An inductive switch has to tell when a dumper's shovel is fully raised. The switch is M18 × 1, 48 mm long, senses steel up to 8 mm away, and is held by two nuts, 24 mm across flats. We need its holder.

It hangs from a square tube, 40 × 40 mm, that runs fore and aft under the skip. Measure down from the tube's underside, outward from its outer face, and forward from the shovel's pivot, which lies 16 mm down.

The target is a steel lever plate with its near face 12 mm out. With the shovel up, its rounded end, of 22 mm radius, is centred 79 mm forward and 50 mm down, and the plate widens from there back to the pivot. With the shovel down it has swung away to the rear, and the shovel's steel arm runs forward from the pivot, its near face 48 mm out.

Only the switch's own 50 g hangs on it, but the machine shakes, and stones fly. One a machine, 600 a year.

The switch looks sideways, so a flat plate hung under the tube holds it square to its target without a bend. I cut it from 5 mm S235 and weld its top edge to the tube.

The hole sits 83 mm forward of the pivot and 37 mm down. There the raised lever's end covers practically the whole 18 mm face, and the bracket stays shorter than it would at the centre of that end. With the shovel down, the nearest steel in front of the switch is the shovel's arm, 40 mm from its face and far out of its range.

The hole is 18.5 mm, so the switch slides through and its two nuts set the gap. At about 4 mm, half the sensing range is left for play in the pivot.

Round the hole the outline has a radius of 18 mm, which carries the nuts to their corners. It widens to 40 mm at the tube, for a longer weld against shaking.

The model, in build123d:

```python
"""Switch bracket.

x is forward and z is up, both from the machine's origin: the shovel's pivot is at x = 648, the tube's underside at z = 461.
y = 0 is the middle of the plate's thickness.
"""

import math
from build123d import *

FRAME_T = 5
SKIP_FLOOR = 501
RAIL = 40
SWITCH_D = 18
SHOVEL_SWITCH = ((731, 424), 320)


def polar(centre, radius, angle):
    return centre[0] + radius * math.cos(math.radians(angle)), centre[1] + radius * math.sin(math.radians(angle))


def heading(a, b):
    return math.degrees(math.atan2(b[1] - a[1], b[0] - a[0]))


def contour(*circles):
    """A face whose edge runs anticlockwise round circles (x, y, r) like a belt: r < 0 is a hollow, no r a corner."""
    circles = [(*c, 0)[:3] for c in circles]
    ways = [heading(a, b) - math.degrees(math.acos((a[2] - b[2]) / math.dist(a[:2], b[:2]))) for a, b in zip(circles, circles[1:] + circles[:1])]
    edges = []
    for k, c in enumerate(circles):
        before, after, following = ways[k - 1], ways[k], circles[(k + 1) % len(circles)]
        if c[2]:
            turn = (after - before) % 360 - 360 * (c[2] < 0)
            edges.append(Edge.make_three_point_arc(*(polar(c, c[2], a) for a in (before, before + turn / 2, after))))
        edges.append(Edge.make_line(polar(c, c[2], after), polar(following, following[2], after)))
    return Face(Wire(edges))


def holes(d, *places):
    with Locations(*places):
        Circle(d / 2, mode=Mode.SUBTRACT)


(x, z), top = SHOVEL_SWITCH[0], SKIP_FLOOR - RAIL
with BuildPart() as bracket:
    with BuildSketch(Plane.XZ):
        add(contour((x, z, 18), (x + 20, top), (x - 20, top)))
        holes(SWITCH_D + 0.5, (x, z))
    extrude(amount=FRAME_T / 2, both=True)

result = bracket.part
```
